- Two of these hold a ceiling light's canopy up, in plain sight on its underside.
- Each goes on an M5 x 0.8 stud that comes down through a 5.5 mm hole in the canopy's 0.8 mm floor.
- Measured from the canopy's outside face, the stud stands out by 6.0 mm, or by only 3.5 mm where the ceiling box is set back. The nut must tighten in both cases.
- It is turned by the fingers of someone on a ladder.
- Worst pull: 185 N.
- The canopy is brushed nickel; the stud's end must not show.
- Dry rooms; 40,000 a year.

The stud's longer reach sets the depth: 7.4 mm of full thread keeps the nut from bottoming at 6.0 mm. At 3.5 mm it still has more than four turns, and 185 N over about half the thread's cylinder, 27 mm², is only 7 MPa.

The tap needs room to run out, so the drill goes to 8.6 mm. The hole must be finished with a flat-bottomed drill: an ordinary 118° point would reach 1.3 mm deeper and break through the end. The 1.2 mm of run-out is one and a half pitches, so the tap must be a bottoming one with a shorter lead than that. With a total length of 9.5 mm, a 0.9 mm closed end hides the stud.

A diameter of 9.5 mm covers the 5.5 mm hole and leaves a bearing ring of about 36 mm², or 5 MPa on the canopy. The outside is a plain cylinder for the fingers, with a 0.8 mm radius at the closed end and a small chamfer at the mouth.

I turn and tap it from C360 brass bar, which cuts fast, and round the closed end in a second set-up. Tumbling and nickel plating match its colour to the canopy's.

The model, in FreeCAD:

```python
"""Cap nut. Its mouth is at z = 0, on the canopy's outside face; +Z points to the closed end, which is down in use."""

import FreeCAD as App
import Part
from FreeCAD import Vector

EDGE = 0.2
STUD_D = 5
STUD_P = 0.8
CAP_NUT_D, CAP_NUT_L, CAP_NUT_R = 9.5, 9.5, 0.8
CAP_NUT_TAP, CAP_NUT_DRILL = 7.4, 8.6


nut = Part.makeCylinder(CAP_NUT_D / 2, CAP_NUT_L)
top = [e for e in nut.Edges if e.BoundBox.ZMin > CAP_NUT_L - EDGE]
nut = nut.makeFillet(CAP_NUT_R, top)
mouth = [e for e in nut.Edges if e.BoundBox.ZMax < EDGE]
nut = nut.makeChamfer(2 * EDGE, mouth)
nut = nut.cut(Part.makeCylinder(STUD_D / 2, CAP_NUT_TAP))
nut = nut.cut(Part.makeCylinder((STUD_D - STUD_P) / 2, CAP_NUT_DRILL))

result = nut
Part.show(result)
```
